Each of the four belt axes in a glue robot needs a holder for its idler pulley, which also sets the belt's tension. Zero: nominal idler axis on the trough's floor; x away from the motor, z up, in mm.
- Idler: 22 across its flanges, 19 long, with a 0.5 shim at each end, centred at z 14.4 on a 5 mm pin.
- Bed: M4 threads at x 26, y ±5.
- An M3 screw draws the holder back along x, at y 0, z 5.
- The belt has 3 mm pitch; one tooth more or less shifts the idler by 1.5.
- Belt pull: 35 N a run at rest, up to 120 N in each run at peak thrust.
- Room: trough 34 wide; the carriage passes at z 29; a wall stands at x 35, also with the holder drawn fully back.
- 1,200 a year.

Two belt runs of 120 N pull the idler with 240 N, in a space only 29 mm high. I mill the fork from 6061-T6, 20 mm wide. Its 27.5 mm height leaves 1.5 mm under the carriage.

The gap is 20 mm: the 19 mm idler and two 0.5 mm shims. The pin is pressed into 4.98 mm holes in both arms, so it can't wander. The upper arm is 3.1 mm thick, the lower one 4.4 mm.

The web behind the idler is 4.5 mm thick. If the upper arm takes half the pull, the web bends at 120 × 13.4 / (20 × 4.5² / 6) = 24 MPa, which is low for this alloy.

The foot is 10 mm thick and holds the draw screw's thread. Its slots, 8 × 4.5 mm, give 4 mm of travel, more than the 1.5 mm of one tooth. The tail ends at 33 mm, so drawn fully back it just reaches the wall.

CAD program (build123d, mm):

```python
"""Idler fork."""

import math
from build123d import *

REAR = (-1, 0, 0)
UP = (0, 0, 1)
CUT = Mode.SUBTRACT
CLEAR = {3: 3.4, 4: 4.5, 5: 5.5, 6: 6.6, 8: 9}
TROUGH_Z = 6
BELT_Z = 20.4
PULLEY_FACE = 16.4
PULLEY_FLANGE = 1.3
IDLER_L, SHIM_T = PULLEY_FACE + 2 * PULLEY_FLANGE, 0.5
FORK_H, FORK_FOOT, FORK_TAIL, FORK_BORE, FORK_SCREWS = 27.5, 10, 33, 4.98, [(26, -5), (26, 5)]
DRAW_SCREW_Z = TROUGH_Z + FORK_FOOT / 2  # an M3 screw draws the fork back until the belt carries 35 N a run


def on(point, way=UP, x=None):
    """A place at a point, with its z along a way."""
    return Location(Plane(origin=point, x_dir=x, z_dir=way))


def rod(points, way, d, length, mode=Mode.ADD):
    with Locations(*[on(p, way) for p in points]):
        Cylinder(d / 2, length, align=(Align.CENTER, Align.CENTER, Align.MIN), mode=mode)


def drill(points, way, d, depth):
    rod(points, way, d, depth, CUT)


def outline(corners):
    """A sketch through corners (x, y) or (x, y, radius)."""
    with BuildSketch() as shape:
        Polygon(*[c[:2] for c in corners], align=None)
        for r in sorted({c[2] for c in corners if len(c) > 2 and c[2]}):
            fillet([v for v in shape.vertices() if any(tuple(c[2:]) == (r,) and math.dist(c[:2], (v.X, v.Y)) < 1e-4 for c in corners)], r)
    return shape.sketch


def prism(plane, corners, length, voids=(), mode=Mode.ADD):
    with BuildSketch(plane) as section:
        add(outline(corners))
        for void in voids:
            add(outline(void), mode=CUT)
    extrude(section.sketch, amount=length, dir=plane.z_dir, mode=mode)


gap, middle = IDLER_L / 2 + SHIM_T, BELT_Z - TROUGH_Z
section = [(-6, 0), (FORK_TAIL, 0), (FORK_TAIL, FORK_FOOT), (18, FORK_FOOT, 2.6), (18, FORK_H), (-6, FORK_H), (-6, middle + gap), (13.5, middle + gap, 3), (13.5, middle - gap, 3), (-6, middle - gap)]
with BuildPart() as fork:
    prism(Plane.XZ.offset(-10), section, 20)
    drill([(0, 0, 0)], UP, FORK_BORE, FORK_H)
    drill([(FORK_TAIL, 0, DRAW_SCREW_Z - TROUGH_Z)], REAR, 3, 13)
    with BuildSketch():  # slots to tension the belt
        with Locations(*FORK_SCREWS):
            SlotOverall(8, CLEAR[4])
    extrude(amount=FORK_FOOT, mode=CUT)

result = fork.part
```
